In a large printer's welded frame, two uprights stand on a base beam that is narrower than they are. A piece is needed under each overhang, to join upright and beam. The front ones also carry the lower stops of a sinking bed.

Datum: the upright's centre line, at the beam's top.

- Upright: steel tube, 100 mm wide; it overhangs the beam's face by 40 mm, front and rear.
- Beam: steel, 200 mm high.
- Stop: a 40 x 40 mm bar that stands out from the front piece, centred 18 mm towards the outside of the frame and 62 mm below the datum. Two M8 screws hold it, 7 and 29 mm from the centre line and 52 mm below the datum. They reach 10 mm into the piece.
- Load: 7.3 kN down on the stop, 63.5 mm in front of the piece.
- Left and right uprights are mirrored.
- 40 pieces a year.

The overhang could be avoided by notching the upright, but that cuts tube away right at the joint. A solid block welded into the corner is simpler. It is sawn from S235 flat bar, which welds to both tubes.

Two sizes follow from the corner: 100 mm wide and 40 mm deep, flush with the upright. The height is free. The stop's lower edge lies 82 mm down, so 100 mm backs all of it.

The stop tips about that lower edge, 30 mm under its screws. Each screw is pulled with 7.3 x 63.5 / 30 / 2 = 7.7 kN, which 10 mm of M8 thread in steel holds. The thread is 14 mm deep, so that the screws don't reach its end. The threads are blind, and are drilled after welding so that heat can't shift them.

As it is welded in blank, one piece serves left and right. The model shows the threads for both, at 7 and 29 mm to both sides; only the two behind each stop need to be drilled, and none in the rear pieces.

The model, in build123d:

```python
"""Foot lap. The origin is on the beam's face, at its top, 50 mm in front of the upright's centre line; the front is -y."""

from build123d import *

METRIC = {3: (0.5, 3.4, 5.5, 2.5, 6.5), 4: (0.7, 4.5, 7, 3, 8), 5: (0.8, 5.5, 8.5, 4, 9.5), 6: (1, 6.6, 10, 5, 11), 8: (1.25, 9, 13, 6, 14.5),
          10: (1.5, 11, 16, 8, 17.5), 12: (1.75, 13.5, 18, 10, 20), 16: (2, 17.5, 24, 14, 26), 24: (3, 26, 36, 19, 40)}
DRILL_POINT = 0.3  # height of a 118 degree point, in diameters
POST = 100
DEEP_BEAM = 200
BASE_Z = 20
BASE_TOP = BASE_Z + DEEP_BEAM
UPRIGHT_X = 450
UPRIGHT_DEPTH = 180
LAP = (UPRIGHT_DEPTH - POST) / 2
FOOT_LAP = 100
SHORT_BUFFER = 15
Z_RANGE = (-987, 13)  # the bed's travel, down and up
BACK_Z = (-235, 170)
BED_Z = 1415
Z_STOP_H = 40
Z_STOP_X = 468
Z_STOP_SCREWS = [(-11, 10), (11, 10)]
BOLT_GAP = 18
Z_STOP_Z = (BED_Z + BACK_Z[0] + Z_RANGE[0] - SHORT_BUFFER - Z_STOP_H / 2, BED_Z + BACK_Z[1] + Z_RANGE[1] + BOLT_GAP + Z_STOP_H / 2)


def on_y(y, points, way=1):
    """Seats at (x, z) on a face that looks along y."""
    return [Location(Plane((x, y, z), z_dir=(0, way, 0))) for x, z in points]


def block(x0, x1, y0, y1, z0, z1, mode=Mode.ADD):
    with Locations((x0, y0, z0)):
        Box(x1 - x0, y1 - y0, z1 - z0, align=Align.MIN, mode=mode)


def bore(seats, diameter, depth):
    with Locations(*seats):
        Cylinder(diameter / 2, depth, align=(Align.CENTER, Align.CENTER, Align.MAX), mode=Mode.SUBTRACT)


def cone(seats, diameter, depth):
    with Locations(*seats):
        Cone(0, diameter / 2, depth, align=(Align.CENTER, Align.CENTER, Align.MAX), mode=Mode.SUBTRACT)


def drilled(seats, diameter, depth):
    """A blind hole that ends in the drill's point."""
    bore(seats, diameter, depth)
    cone([seat * Pos(Z=-depth) for seat in seats], diameter, DRILL_POINT * diameter)


def tapped(seats, size, depth):
    """A blind thread, drilled three pitches deeper."""
    pitch = METRIC[size][0]
    drilled(seats, round(size - pitch + 0.01, 1), depth + 3 * pitch)
    bore(seats, size, depth)


with BuildPart() as lap:
    block(-POST / 2, POST / 2, -LAP, 0, -FOOT_LAP, 0)
    tapped(on_y(-LAP, [(s * (Z_STOP_X - UPRIGHT_X) + x, Z_STOP_Z[0] + z - BASE_TOP) for s in (-1, 1) for x, z in Z_STOP_SCREWS], -1), 8, 14)

result = lap.part
```
